- Takes the screws of two neighbouring hinge wings inside the rear wall of a freezer lid. The lid is foamed afterwards, so nobody can reach behind the wall again.
- The wall is 1.2 mm steel. Measured from the lid's lower edge, its inside is flat from 3.2 to 80.8 mm, between two folds.
- Each wing has two M6 screws, 41 and 65 mm above that edge. The wings' centrelines are 70 mm apart. The screws reach 6.3 mm past the wall's inner face.
- A spring pulls each wing with 810 N on a 14.7 mm lever, which gives 12 N m. This tilts the wing's top away from the lid, and the thin wall must not bend.
- The load lasts as long as the lid is shut, for years.
- Three pairs of wings on each lid: 1200 a year.

A 1.2 mm wall can neither hold a thread nor take 2 x 12 = 24 N m from a pair of wings. This plate does both. It is laser cut from S235, drilled and tapped, then welded inside the wall before foaming, so the threads stay in place for good.

- **Height:** 76 mm, from 4 to 80 mm above the lid's lower edge. It fills the flat between the folds with 0.8 mm to spare at each end. The moment therefore reaches the stiff corners as about 24 / 0.076 = 316 N, instead of bending the sheet round a short plate.
- **Thickness:** 6 mm gives an M6 screw a full diameter of thread. Across two holes, the plate sees at most 24000 / (86 x 6² / 6) = 47 MPa.
- **Width:** 98 mm takes in both wings' screws, with 14 mm beyond the screw lines. One plate keeps the four threads in step.

The corners are rounded to 3 mm.

The part in build123d (millimetres):

```python
"""Wing backing.

x from midway between the two wings, y from the plate's foam side toward the wall,
z from the hinges' pivot, which lies 27 above the lid's lower edge.
"""

from build123d import *

BOTTOM = 25  # ground clearance over the sunk castors
RIM = BOTTOM + 800
TOP = RIM + 102
BACKING = 6  # tapping plates
LID_Z = RIM + 18
LID_H = TOP - LID_Z
PAIR_PITCH = 70
PIVOT_Z = RIM + 45
WING_HOLE_Z = (14, 38)
WING_PLATE, WING_PLATE_Z = (PAIR_PITCH + 28, LID_H - 8), LID_Z + LID_H / 2 - PIVOT_Z  # it spans the lid's rear wall from fold to fold
FACES = {"X": (Plane.YZ, 1), "Y": (Plane.XZ, -1), "Z": (Plane.XY, 1)}


def cut(tool):
    add(tool, mode=Mode.SUBTRACT)


def along(axis, section, start, end):
    """A sketch, extruded along an axis. It is drawn in y, z for X; x, z for Y; x, y for Z."""
    plane, way = FACES[axis]
    return Part([Solid.extrude(plane.offset(way * start) * face, plane.z_dir * way * (end - start)) for face in section.faces()])


def pattern(sketch, spots):
    return Sketch([Pos(spot) * sketch.face() for spot in spots])


def rounds(axis, spots, d, start, end):
    with BuildSketch() as s:
        Circle(d / 2)
    return along(axis, pattern(s.sketch, spots), start, end)


def pads(axis, spots, w, h, start, end, r=0):
    with BuildSketch() as s:
        RectangleRounded(w, h, r) if r else Rectangle(w, h)
    return along(axis, pattern(s.sketch, spots), start, end)


with BuildPart() as p:
    add(pads("Y", [(0, WING_PLATE_Z)], *WING_PLATE, 0, BACKING, 3))
    cut(rounds("Y", [(s * PAIR_PITCH / 2, z) for s in (-1, 1) for z in WING_HOLE_Z], 6, 0, BACKING))

result = p.part
```
